The little finger of a prosthetic hand needs its end segment, 300 a year. Datum: the joint axis, x toward the tip, z toward the back, with the finger straight.

It swings by 84° between two ears 11.1 mm apart, which reach to x = 4.3; the roof between them ends at x = −1.6, and its underside lies at z = 4.7. A 3 mm pin passes through. Two flanged bushes, 4 mm outside, 5 mm long, with 0.35 mm flanges, go in from the sides and need 0.2 mm of side play.

A link with a 5.7 mm wide eye drives it by a 2 mm pin at x = 3.3, z = −4.3. A coil spring, 5.7 mm across and 6.9 mm long, sits round the bushes, and its leg pushes up at z = 3.8.

The tip should reach 30 to 38 mm from the axis and carry a glued rubber pad. The pad presses with 10 N, which puts about 80 N on the link's pin.

Thin cheeks round pressed pins want a strong alloy, so I mill it from 7075-T6.

The root is 10.2 mm wide. With two flanges that makes 10.9 mm between the ears, leaving the 0.2 mm of play. From x = 5.6, clear of the ears, it widens to 11.4 mm. A window of 7 mm takes spring and link, and its ceiling at 3.8 mm bears the spring's leg. The cheeks left are 1.6 mm thick: 80 N on two of them, over a 2 mm pin, is 12.5 MPa.

The back is thinnest over the window's front corners, near x = 7.8. Upper edges rounded by 4 mm, like the tip's, would leave only 0.25 mm of metal above the ceiling there, which is hard to mill and dents at a knock. So from the root to the front notch they are rounded by 3 mm, which leaves 0.5 mm. At that notch they change to the 4 mm that the pad carries on; a bevel eases the change on the back, and a step of 0.3 mm is left on each flank below the notch.

The rounded lower edges would open the link pin's holes, so a round lug of 1.8 mm radius keeps 0.8 mm of wall about them.

At x = 13 the segment bends down by a fixed 26°, which turns the pad toward what is gripped; the tip ends at 34 mm. The pad's flat seat has a round keyway, 3 mm across. Two slanted notches cut each upper edge.

The part in build123d (millimetres):

```python
"""Distal short."""

import math
from typing import NamedTuple
from build123d import *

class Bore(NamedTuple):
    """A hole from its mouth. kind: drill, ream, tap, sink or seat (flat floor). core: how deep the drill before it goes. lead: if not the usual pitch."""
    at: tuple
    along: tuple
    d: float
    depth: float
    kind: str = "drill"
    core: float = 0
    sink: float = 0
    lead: float = 0


def polar(radius, angle, centre=(0, 0)):
    return centre[0] + radius * math.cos(math.radians(angle)), centre[1] + radius * math.sin(math.radians(angle))


PY = (0, 1, 0)
PZ = (0, 0, 1)
BOTH = (1, -1)
PITCH = {1.6: 0.35, 2: 0.4, 3: 0.5, 4: 0.7, 5.5: 0.5, 6: 0.5, 12: 0.75}
LEAD_IN = 0.3
PRESS = 0.02
DISTAL = {"short": 13, "medium": 17, "long": 26}  # middle joint to the fixed bend
TONGUE_W = 10.2
DISTAL_W = 11.4
EDGE_R = 4
BACK_EDGE_R = 3  # of the upper edges over the window
LINK_PIN = 2
LINK_PIN_SEAT = LINK_PIN - PRESS
BUSH_D = 4
LINK_END, LUG_R = polar(5.4, -52), 1.8  # from the middle joint, and the lug round it
ROOF_SHORT = 1.6
ROOT_R, DISTAL_HALF, SHOULDER = 4.3, 6.6, 5.6
TIP_BEND, TIP_L, TIP_R, BEND_HALF, BEND_DROP = 26, 18, 4.6, 5.3, 1.7
WINDOW_W, WINDOW_END, POCKET_END, POCKET_TOP = 7, 2.6, 9, 3.8
NOTCHES, NOTCH_W, NOTCH_Y, NOTCH_Z, NOTCH_LEAN = (7.6, 10.6), 1.6, 4, 2.4, 15
PAD_TOP, PAD_START, PAD_KEY, PAD_KEY_R = -0.9, 3, (12, 0), 1.5  # key


def heading(a, b):
    return math.degrees(math.atan2(b[1] - a[1], b[0] - a[0]))


def turned(point, angle, to=(0, 0)):
    return polar(math.hypot(*point), heading((0, 0), point) + angle, to)


def at_xz(point, bent=0):
    return Pos(point[0], 0, point[1]) * Rot(0, bent, 0)


def facing(at, z, x=None):
    return Plane(origin=at, x_dir=x, z_dir=z).location


def tip_frame(straight):
    return at_xz((straight, -BEND_DROP), TIP_BEND)


def belt(*circles, plane=Plane.XY):
    """The face inside a band laid anticlockwise round circles (x, y, radius): radius 0 is a corner, a negative one a hollow."""
    runs = []
    for a, b in zip(circles, circles[1:] + circles[:1]):
        side = heading(a, b) - math.degrees(math.acos((a[2] - b[2]) / math.dist(a[:2], b[:2])))
        runs.append((polar(a[2], side, a), polar(b[2], side, b), side + 90))
    edges = []
    for (start, end, course), (onward, _, _) in zip(runs, runs[1:] + runs[:1]):
        edges.append(Edge.make_line(start, end))
        if math.dist(end, onward) > 1e-6:
            edges.append(Edge.make_tangent_arc(end, polar(1, course), onward))
    return plane * Face(Wire(edges))


def slab(width, *circles):
    """A side outline (x, z, radius), as wide as given about y = 0."""
    return Solid.extrude(belt(*circles, plane=Plane.XZ.offset(width / 2)), (0, width, 0))


def plate(z0, z1, *circles):
    """A plan outline (x, y, radius) from z0 to z1."""
    return Solid.extrude(belt(*circles, plane=Plane.XY.offset(z0)), (0, 0, z1 - z0))


def block(x0, x1, y0, y1, z0, z1):
    return Solid.make_box(x1 - x0, abs(y1 - y0), z1 - z0, Plane((x0, min(y0, y1), z0)))


def rod(d, length, at=(0, 0, 0), along=PZ):
    return Solid.make_cylinder(d / 2, length, Plane(at, z_dir=along))


def pocket(x0, x1, y0, y1, z0, z1, r):
    return plate(z0, z1, (x0 + r, y0 + r, r), (x1 - r, y0 + r, r), (x1 - r, y1 - r, r), (x0 + r, y1 - r, r))


def crowned(solid, radius, axis=Axis.Y):
    """The solid with the edges of its two flanks rounded."""
    flanks = solid.faces().sort_by(axis)
    return solid.fillet(radius, [*flanks[0].edges(), *flanks[-1].edges()])


def half_section(points):
    """A turned piece's section (radius, z), to revolve about z."""
    return Face(Wire.make_polygon([(r, 0, z) for r, z in points]))


def bores(*holes):
    """What drills, reamers, taps and countersinks take out."""
    cuts = []
    for hole in holes:
        r, points = hole.d / 2, [(0, 0)]
        lead = round((hole.sink - hole.d) / 2, 3) if hole.sink else 0
        points += [(r + lead, 0), (r, lead)] if lead else [(r, 0)]
        points += [(r, hole.depth)]
        if hole.core:
            r -= PITCH[hole.d] / 2 if hole.kind == "tap" else 0.05 if hole.kind == "ream" else 0
            points += [(r, hole.depth), (r, hole.core), (0, hole.core + 0.6 * r)]
        else:
            points += [(0, hole.depth)]
        cuts.append(facing(hole.at, hole.along) * Solid.revolve(half_section(list(dict.fromkeys(points))), 360, Axis.Z))
    return cuts


def across(point, width, d, lead=0.0, side=1):
    """A reamed hole along y through a piece of that width, with its mouth on that side."""
    return Bore((point[0], side * width / 2, point[1]), (0, -side, 0), d, width, "ream", sink=d + 2 * lead if lead else 0)


def bush_seat():
    """The hole that takes a bush from each side."""
    hole = across((0, 0), TONGUE_W, BUSH_D, LEAD_IN)
    return hole, Bore((0, -TONGUE_W / 2, 0), PY, BUSH_D, LEAD_IN, "sink", sink=hole.sink)


DISTAL_HOLES = [*bush_seat(), across(LINK_END, TONGUE_W, LINK_PIN_SEAT, LEAD_IN)]


def fingertip(straight, edge_r=EDGE_R):
    """The outer form of a distal segment with its pad: straight, then bent for good."""
    def tip(x, z, r):
        return *turned((x, z), -TIP_BEND, (straight, -BEND_DROP)), r
    return crowned(slab(DISTAL_W, (-6, -0.2, DISTAL_HALF), tip(1, -BEND_HALF - 10, -10), tip(TIP_L, 0, TIP_R), tip(2, BEND_HALF - 20, 20)), edge_r)


def pad_seat(play=0):
    with BuildPart() as seat:
        add(slab(20, (PAD_START - 2, -9, 0), (30, -9, 0), (30, PAD_TOP, 0), (PAD_START + 3, PAD_TOP - 3, 3)))
        add(rod(2 * PAD_KEY_R - play, 20, (PAD_KEY[0], -10, PAD_KEY[1]), PY))
    return seat.part


def link_lug():
    """Closes the link pin's seats all round, where the distal segment's lower edges are rounded"""
    return rod(2 * LUG_R, TONGUE_W, (LINK_END[0], -TONGUE_W / 2, LINK_END[1]), PY)


straight = DISTAL["short"]
forked = True

form, seat, window = fingertip(straight), tip_frame(straight) * pad_seat(), WINDOW_W / 2
# The back's fuller edges end in the front notch, with a bevel beside it; the tip keeps the pad's rounding
notch_x = NOTCHES[1] - 0.2
back = slab(20, (-5, -1, 0), (notch_x, -1, 0), (notch_x, 3.3, 0), (notch_x - 2, 5.3, 0), (-5, 8, 0))
form = (form - back) + (fingertip(straight, BACK_EDGE_R) & back)
with BuildPart() as segment:
    add(form)
    add(slab(20, (0, 0, ROOT_R), (*LINK_END, 3), (70, -31, 0), (70, 12, 0), (0.3 - ROOF_SHORT, 12, 0), (0.3 - ROOF_SHORT, ROOT_R, 0)), mode=Mode.INTERSECT)
    add([block(-8, SHOULDER, side * TONGUE_W / 2, side * 8, -10, 10) for side in BOTH], mode=Mode.SUBTRACT)
    add(link_lug())
    if forked:
        add([block(-8, WINDOW_END, -window, window, -12, 12), pocket(-8, POCKET_END, -window, window, -12, POCKET_TOP, 1.6)], mode=Mode.SUBTRACT)
    notches = [slab(4, (x, NOTCH_Z, NOTCH_W / 2), (*polar(7, 90 - NOTCH_LEAN, (x, NOTCH_Z)), NOTCH_W / 2)) for x in NOTCHES]
    add([Pos(0, side * (NOTCH_Y + 2), 0) * notch for notch in notches for side in BOTH], mode=Mode.SUBTRACT)
    add([seat, *bores(*DISTAL_HOLES)], mode=Mode.SUBTRACT)

result = segment.part
```
